Splashed water can run in round two push keys and three lamps on top of a robot. Below them is a circuit board. Stop the water between the two.

Measure from the point midway between the keys, x forward, y left.
- A well under the cover surrounds them: x -10.5 to 14.5, y ±30.5, with 7 mm corners. Its rim is flat and 2.4 mm wide.
- Key stems, 2.6 mm across, at y ±20. They move 0.3 mm down and float 0.3 mm up. Each key also has a flange, 20 mm across, whose underside is 0.4 mm above the rim's level.
- Fixed light pipes, about 2.3 mm across at the rim's level, at x 12.2, y -20, 0 and 20.
- The key switches' bodies and the board lie below; there is 1 mm between the rim and the stems' lower ends.

The keys must still click and return. 20,000 a year.

One flat membrane closes the whole well, which takes less handling than five separate rings. EPDM stands water and stretches easily, and a flat shape can be die-cut from sheet.

It is 1 mm thick, which uses the height between the rim and the stems' ends. The outline is 29.8 x 65.8 mm with 9.4 mm corners, so it covers the 2.4 mm rim completely, and adhesive on that 2.4 mm border holds it there. The middle must have none: a pressed key's flange comes within 0.1 mm of the rubber, touches it if the key tilts, and could stick.

The holes are smaller than what passes through them: 2.0 mm for the 2.6 mm stems and 1.7 mm for the light pipes. The stretched edge grips and seals. A key moves only 0.3 mm either way, so the rubber follows by bending and the edge needn't slide. The stems stand about 9 mm clear of the well's edge, which leaves enough free rubber to keep the keys light.

The part in CadQuery (millimetres):

```python
"""Mode key seal. The point midway between the keys is at x 116, y 0; the upper face, at z 1, goes on the rim."""

import cadquery as cq

SIDES = (-1, 1)
MODE_KEYS = [(116, s * 20) for s in SIDES]
LAMPS, LAMP_D = [(128.2, y) for y in (-20, 0, 20)], 2.4
KEY_WELLS = [(49, 73, -19.5, 19.5, 4), (105.5, 130.5, -30.5, 30.5, 7)]
KEY_RIM = 2.4
KEY_STEM = 2.6
KEY_SEAL_T = 1
KEY_SEAL_GRIP = 0.3


def key_seal(well, stems, lamps):
    """A membrane with a self-adhesive border, whose holes are stretched over the stems and light pipes."""
    x0, x1, y0, y1, r = well
    seal = (
        cq.Workplane("XY")
        .moveTo((x0 + x1) / 2, (y0 + y1) / 2)
        .rect(x1 - x0 + 2 * KEY_RIM, y1 - y0 + 2 * KEY_RIM)
        .extrude(KEY_SEAL_T)
        .edges("|Z")
        .fillet(r + KEY_RIM)
    )
    for spots, d in ((stems, KEY_STEM), (lamps, LAMP_D - 0.1)):
        holes = cq.Workplane("XY").pushPoints(spots).circle(d / 2 - KEY_SEAL_GRIP).extrude(KEY_SEAL_T)
        seal = seal.cut(holes)
    return seal


result = key_seal(KEY_WELLS[1], MODE_KEYS, LAMPS)
```
